This cover closes the underside of a splash-proof model servo, below its circuit board. Datum: centre of the case in plan, z = 0 at the base; sizes in mm.
- Case above: joint at z 3.5, 29.5x59.5 outside, 25.5x55.5 inside. Its screw posts start at z 4.8. Between them a strip 1.2 wide and 46 long inside each long wall is free up to z 9.7.
- Seal in the joint: a loop of 1 mm cord, 50 Shore A. Keep at least 15% squeeze after creep.
- Four 2.2 screws at x ±10.6, y ±25.6, heads 4.2x1.8, each with an O-ring of 0.6 cord. Nothing may stand below z 0.
- Board: 22.6x52.6, centred, each corner notched 3.25x3.25 for the screw posts; underside z 3.8, solder tags down to z 2.8. A 3 mm foam pad on the cover presses it upward.
- A rubber lead seal bears on the rim at one end.
- Rain, -10 to 50 °C. 30,000 a year.

The screws are 51 mm apart along the case, and the seal pushes the rim away all along that length. A 1 mm spigot does little against bowing. I let it rise into a fence 6 mm high and 45 mm long on each side, in the free strip, because bending stiffness grows with the cube of height.

The groove is 0.75 mm deep, so the cord starts at 25% squeeze. The cover may then bow by 0.1 mm and still keep 15%. I expect it to stay within that; it needs a test after creep.

PA6-GF30 is chosen for stiffness, and the tray is moulded with a straight opening. The floor is 1.6 mm thick, which leaves the foam 2.2 mm under the board and the tags 1.2 mm of air.

Screw heads sink into seats 2 mm deep. A pocket of 0.48 mm above each seat squeezes the O-ring by 20%.

CAD program (build123d, mm):

```python
"""Bottom cover. Tray with a spigot, two stiffening fences, a seal groove and four sunk screw seats. The origin is on the servo's output axis: the centre of the case is at y = 14.7."""

import math
from build123d import *

CASE_W = 29
CASE_L = 59
NEAR = -14.8
MID = NEAR + CASE_L / 2
CORNER_R, EDGE_R = 1.2, 0.8
DRAFT = 0.6
LEAN = math.tan(math.radians(DRAFT))
COVER_H, DECK_Z = 3.5, 26.5  # the two case joints
WALL = 1.75
FLOOR_T = 1.6
RIB_T = 1.2
SPIGOT_H, SPIGOT_T, SPIGOT_PLAY, INNER_R = 1, 1, 0.1, 1.6
SPIGOT_IN = WALL + SPIGOT_PLAY
FENCE_H = 6
FENCE_L = 45
FENCE_RAMP = 3
GROOVE_W = 1.25
GROOVE_DEEP = 0.75
LEAD_IN, SEAM, INSIDE_R = 0.3, 0.2, 0.4
SCREW_IN, POST_R = 3.9, 2.2
SCREW_CLEAR = 2.4
HEAD_SEAT_D, HEAD_SEAT_Z = 4.6, 2
SCREW_RING_SEAT_D = 3.6
SCREW_RING_SEAT_H = 0.48
SCREW_SPOTS = [(x * (CASE_W / 2 - SCREW_IN), MID + y * (CASE_L / 2 - SCREW_IN)) for y in (-1, 1) for x in (-1, 1)]
BLEND = 0.25
LEDGE_X = 10.3


def outline(inset, z, radius=None):
    """The plan of the case, inset from its outside, at height z."""
    with BuildSketch(Plane.XY.offset(z)) as plan:
        with Locations((0, MID)):
            RectangleRounded(CASE_W - 2 * inset, CASE_L - 2 * inset, radius or CORNER_R - inset)
    return plan.sketch


def room(inset, z, post=POST_R, ledges=()):
    """The plan of the inside, between the four screw posts and the board's ledges."""
    with BuildSketch(Plane.XY.offset(z)) as plan:
        with Locations((0, MID)):
            Rectangle(CASE_W - 2 * inset, CASE_L - 2 * inset)
            with GridLocations(CASE_W, CASE_L, 2, 2):
                RectangleRounded(2 * (SCREW_IN + post), 2 * (SCREW_IN + post), post, mode=Mode.SUBTRACT)
        for y in ledges:
            with Locations((-CASE_W / 2, y), (CASE_W / 2, y)):
                Rectangle(CASE_W - 2 * LEDGE_X, RIB_T, mode=Mode.SUBTRACT)
        fillet([v for v in plan.vertices() if abs(v.X) > CASE_W / 2 - inset - 0.01 or abs(v.Y - MID) > CASE_L / 2 - inset - 0.01], 2 * INSIDE_R)
    return plan.sketch


def seal_groove(z):
    """The plan of the groove for a case seal, round the spigot."""
    with BuildSketch(Plane.XY.offset(z)) as plan:
        with Locations((0, MID)):
            RectangleRounded(CASE_W - 2 * (SPIGOT_IN - GROOVE_W), CASE_L - 2 * (SPIGOT_IN - GROOVE_W), INNER_R + GROOVE_W)
            RectangleRounded(CASE_W - 2 * SPIGOT_IN, CASE_L - 2 * SPIGOT_IN, INNER_R, mode=Mode.SUBTRACT)
    return plan.sketch


swell = (COVER_H - DECK_Z) * LEAN
with BuildPart() as cover:
    loft([outline(swell + 0.1, 0), outline(swell, COVER_H - SEAM), outline(swell + SEAM, COVER_H)], ruled=True)
    fillet(cover.edges().group_by(Axis.Z)[0], EDGE_R)
    extrude(outline(SPIGOT_IN, COVER_H, INNER_R), amount=SPIGOT_H)
    extrude(seal_groove(COVER_H), amount=-GROOVE_DEEP, mode=Mode.SUBTRACT)
    step = HEAD_SEAT_Z + 1.2
    extrude(room(SPIGOT_IN + SPIGOT_T, step), amount=COVER_H, mode=Mode.SUBTRACT)
    with BuildPart(mode=Mode.SUBTRACT) as hollow:
        extrude(room(SPIGOT_IN + SPIGOT_T, FLOOR_T, post=HEAD_SEAT_D / 2 + 1), amount=step - FLOOR_T)
        fillet(hollow.edges().group_by(Axis.Z)[0], INSIDE_R)
    chamfer(cover.edges().group_by(Axis.Z)[-1], BLEND)

    # Fences, with a lead-in toward the wall and toward the board
    foot, top, outer = COVER_H + SPIGOT_H - BLEND, COVER_H + FENCE_H, CASE_W / 2 - SPIGOT_IN
    inner, lean = outer - SPIGOT_T, (top - foot) * LEAN
    with BuildPart():
        with BuildSketch(Plane.XZ):
            Polygon((inner, foot), (outer, foot), (outer - 2 * lean, top - 0.6), (outer - LEAD_IN, top), (inner + 0.2, top), (inner + lean, top - 0.6), align=None)
            mirror(about=Plane.YZ)
        extrude(amount=CASE_L, both=True)
        with BuildSketch(Plane.YZ):
            Polygon(*[(MID + side * y, z) for side, y, z in ((-1, FENCE_L / 2, foot), (1, FENCE_L / 2, foot), (1, FENCE_L / 2 - FENCE_RAMP, top), (-1, FENCE_L / 2 - FENCE_RAMP, top))], align=None)
        extrude(amount=CASE_W, both=True, mode=Mode.INTERSECT)
    with Locations(Plane.XY.rotated((180, 0, 0))):
        with Locations(*[(x, -y) for x, y in SCREW_SPOTS]):
            CounterBoreHole(SCREW_CLEAR / 2, HEAD_SEAT_D / 2, HEAD_SEAT_Z)
            Hole(SCREW_RING_SEAT_D / 2, HEAD_SEAT_Z + SCREW_RING_SEAT_H)

result = cover.part
```
